An ABS air chamber on the back of a glove's wrist is open at one end, and this part shuts it for good. The chamber is 17 x 13 mm outside with 4 mm corners. Its walls are 1.2 mm thick, which leaves a 14.6 x 10.6 mm opening with 2.8 mm corners. Inside there is air from -0.6 to +1.3 bar. A loop of 1 mm thick webbing passes over the chamber and down its two 13 mm high sides, near this end, and must not slip off it. The part is exposed to sleeves and skin, and nothing may leak. 20,000 are needed a year.

The air pushes on the opening with 0.13 x 148 mm² = 19 N, and the joint must stay tight for life. Ultrasonic welding suits that: it needs no glue or seal, and ABS welds to ABS. A ridge 0.4 mm high and 0.6 mm wide at its foot runs round the middle of the chamber's 1.2 mm rim. It melts first and starts the weld.

A hollow lip, 2.5 mm long with 0.1 mm of play a side, centres the cap in the opening before welding. Its outside tapers by 3° so that it enters easily.

The plate is 22 x 13 mm and 1.6 mm thick. It stands out 2.5 mm at each side of the chamber, more than the webbing's 1 mm, and so stops the loop from slipping off. Its outer edge is rounded by 0.8 mm for sleeves and skin. The piece is injection-moulded in ABS, parted at the shoulder.

CAD program (CadQuery, mm):

```python
"""End cap. It is welded by ultrasound onto the air chamber's open end, where its lip locates it; the energy director is drawn as moulded, and melts into the rim."""

import math

import cadquery as cq

DRAFT = 1
CORNER_R = 0.8
BLOCK_W = 17
BLOCK_H = 13
BLOCK_R = 4
BLOCK_WALL, END_CAP_L = 1.2, 1.6  # the wall at the open end; the chamber's draft thickens it toward the other


def block_section(inset=0):
    return (
        cq.Sketch()
        .rect(BLOCK_W - 2 * inset, BLOCK_H - 2 * inset)
        .vertices()
        .fillet(BLOCK_R - inset)
    )


LIP_L, LIP_PLAY, LIP_WALL = 2.5, 0.1, 1.2
EAR = 2.5  # the end cap stands so far out at each side of the chamber, which stops the loop of webbing from slipping off
DIRECTOR_W, DIRECTOR_H, DIRECTOR_ANGLE = 0.6, 0.4, 60  # the ridge that starts the weld

cap = (
    cq.Workplane("XY")
    .placeSketch(cq.Sketch().rect(BLOCK_W + 2 * EAR, BLOCK_H).vertices().fillet(BLOCK_R))
    .extrude(END_CAP_L, taper=DRAFT)
    .faces(">Z")
    .edges()
    .fillet(CORNER_R)
)

lip_bore = (
    cq.Workplane("XY", origin=(0, 0, -LIP_L))
    .placeSketch(block_section(BLOCK_WALL + LIP_PLAY + LIP_WALL))
    .extrude(LIP_L, taper=DRAFT)
)
lip = (
    cq.Workplane("XY")
    .placeSketch(block_section(BLOCK_WALL + LIP_PLAY))
    .extrude(-LIP_L, taper=3 * DRAFT)
    .cut(lip_bore)
)

# the ridge runs along the middle of the chamber's wall
director_tip_w = DIRECTOR_W - 2 * DIRECTOR_H * math.tan(math.radians(DIRECTOR_ANGLE / 2))
director_bore = (
    cq.Workplane("XY", origin=(0, 0, -DIRECTOR_H))
    .placeSketch(block_section((BLOCK_WALL + director_tip_w) / 2))
    .extrude(DIRECTOR_H, taper=DIRECTOR_ANGLE / 2)
)
director = (
    cq.Workplane("XY")
    .placeSketch(block_section((BLOCK_WALL - DIRECTOR_W) / 2))
    .extrude(-DIRECTOR_H, taper=DIRECTOR_ANGLE / 2)
    .cut(director_bore)
)

result = cap.union(lip).union(director)
```
